A strap is screwed to the fixed end of a high-voltage vacuum capacitor. We need the post that takes its screw, carries the current inside to three electrode cups. Quantity: 3,000 a year.

Positions are measured inward from the end cap's outer face:

- The cap has a recess with a flat floor at 1 mm, 12.67 mm across. A 7 mm hole runs from there to 2 mm.
- Three cup floors with 7 mm holes are stacked from 2 to 3.2 mm.
- The opposite electrode surrounds the axis with an 11.2 mm bore from 6.9 mm inward, and a spigot faces the post at 13.4 mm. Test voltage between them is 7.5 kV peak; keep the field below 15 kV/mm.
- The strap's 8-32 screw reaches up to 6 mm into the post. The strap must clear the cap, and may pull with 50 N.
- Current is 18 A RMS at up to 30 MHz.
- The inner end is in vacuum, the outer in dry air. Joining reaches 860 °C.

One piece has to pass current through the cap without opening a leak. I turn it from oxygen-free copper bar, braze it in and silver only the outside.

The shank is 6.95 mm, which leaves 0.05 mm for braze in the 7 mm holes. A jig centres the cups. A 12.5 mm flange lands on the recess floor. It sets the depth and gives the braze a ring 2.75 mm wide around the hole. An 8.8 mm boss stands 0.5 mm proud of the cap, so the strap seats on the post alone.

The screw hole is blind: 6 mm of thread and a drilled depth of 8 mm. With the shank's end 10 mm inside the cap's outer face, 2.5 mm of solid copper closes the hole's end. The 1.39 mm wall around the thread has 24 mm², so a straight pull of 50 N makes 2 MPa.

Along the shank the field is 7.5 kV / (3.475 mm × ln(11.2/6.95)) = 4.5 kV/mm. A sharp end would concentrate it, so that edge has a 1 mm radius.

The part in FreeCAD (millimetres):

```python
"""Terminal post."""

import FreeCAD as App
import Part
from FreeCAD import Vector

BRAZE_PLAY = 0.05  # on the diameter of brazed and soldered seats
EDGE = 0.3
FIELD_R = 1  # on edges that face the other terminal
RECESS_H = 1
BOSS_D, BOSS_H, POST_FLANGE_D = 8.8, 0.5, 12.5
POST_D, POST_L, POST_FLANGE_T = 7, 10, 0.8
TERMINAL_D = 4.17
TERMINAL_DEPTH, TERMINAL_DRILL, TERMINAL_DRILL_DEPTH = 6, 3.4, 8


def rims(part, d, *heights):
    """The circular edges of diameter d at the given heights."""
    return [e for e in part.Edges if isinstance(e.Curve, Part.Circle)
            and abs(2 * e.Curve.Radius - d) < 0.001
            and any(abs(e.Curve.Center.z - z) < 0.001 for z in heights)]


post_d = POST_D - BRAZE_PLAY
bottom = Vector(0, 0, -BOSS_H)

post = Part.makeCylinder(post_d / 2, POST_L)
flange = Part.makeCylinder(POST_FLANGE_D / 2, POST_FLANGE_T, Vector(0, 0, RECESS_H - POST_FLANGE_T))
boss = Part.makeCylinder(BOSS_D / 2, RECESS_H + BOSS_H, bottom)
post = post.multiFuse([flange, boss]).removeSplitter()
post = post.makeFillet(FIELD_R, rims(post, post_d, POST_L))

post = post.cut(Part.makeCylinder(TERMINAL_D / 2, TERMINAL_DEPTH, bottom))
post = post.cut(Part.makeCone(TERMINAL_D / 2 + EDGE, TERMINAL_D / 2, EDGE, bottom))
post = post.cut(Part.makeCylinder(TERMINAL_DRILL / 2, TERMINAL_DRILL_DEPTH, bottom))

result = post
Part.show(result)
```
